Porters pull this partition out by hand to turn two compartments of a delivery robot into one. It stands upright between two plastic channels, each 4.6 mm wide and 6.3 mm deep inside, which start 5 mm behind the compartment's mouth and run back 380 mm. The lower channel's bottom is 6.7 mm above the bay floor, and the upper one's is 243.1 mm higher. The lower channel lies on a ridge in the floor, 5 mm high, which runs on to the rear wall. The rear wall stands 422 mm behind the mouth at the floor and leans back by 1°. A plastic strip with the same 4.6 mm channel goes over the front edge; its channel's bottom lies 1.7 mm behind the mouth. A 12.5 kg load thrown sideways at half a g pushes with 60 N. Small goods must not pass underneath or behind. We need 2,000 a year, wiped clean like the rest of the bay.

Since it has to slide, seal off small goods and wipe clean, a plain closed sheet is enough. I have it routed from 4 mm ABS, as a laser would melt the edges and give off poisonous fumes. The sheet runs in the 4.6 mm channels with 0.6 mm of play.

It is 240.1 mm high, 3 mm less than the space between the channels' bottoms. So it doesn't jam when the plates above and below are a little out, and 3.3 mm still stands in the upper channel.

The rear edge leans by 1° with the wall and stops about half a millimetre short of it. Behind the lower channel's end, 1.7 mm stays open between the sheet and the ridge. The front edge starts 1.7 mm back, on the strip's channel bottom. Rounded corners, 8 mm at the top rear and 4 mm elsewhere, help it find the channels.

The 60 N push, spread over a strip 240 mm wide, bends the sheet with 60 × 240 / 8 / 640 = 2.8 MPa.

The part in OpenSCAD (millimetres):

```openscad
// Divider. A closed wall that follows the bay's rear wall; it is pulled out by the strip on its front edge.
//
// Drawn lying flat: x runs back from the bay's mouth, y up from the lower channel's bottom, z through the sheet.

$fn = 96;

DRAFT = 1;
DECK_Z = 316;
DECK_T = 3;
SHELF_Z = 577.5;
BAY_DEPTH = 422;
LINER_T = 3;
MAT_T = 4;
SILL_H = 5;
DIVIDER_PLAY = 3;
DIVIDER_T = 4;
RAIL_WALL = 1.7;

BAY_FLOORS = [for (z = [DECK_Z, SHELF_Z]) z + DECK_T + MAT_T + LINER_T];
BAY_H = SHELF_Z - BAY_FLOORS[0];

height = BAY_H - SILL_H - 2 * RAIL_WALL - DIVIDER_PLAY;
front_r = 4;
back_r = [4, 8];  // bottom, top

// A circle of radius r at height y that touches the sloping back edge from inside.
module back_corner(y, r) {
    translate([BAY_DEPTH - 0.5 + y * tan(DRAFT) - r / cos(DRAFT), y])
        circle(r);
}

module outline() {
    hull() {
        for (y = [front_r, height - front_r])
            translate([RAIL_WALL + front_r, y])
                circle(front_r);
        back_corner(back_r[0], back_r[0]);
        back_corner(height - back_r[1], back_r[1]);
    }
}

linear_extrude(DIVIDER_T)
    outline();
```
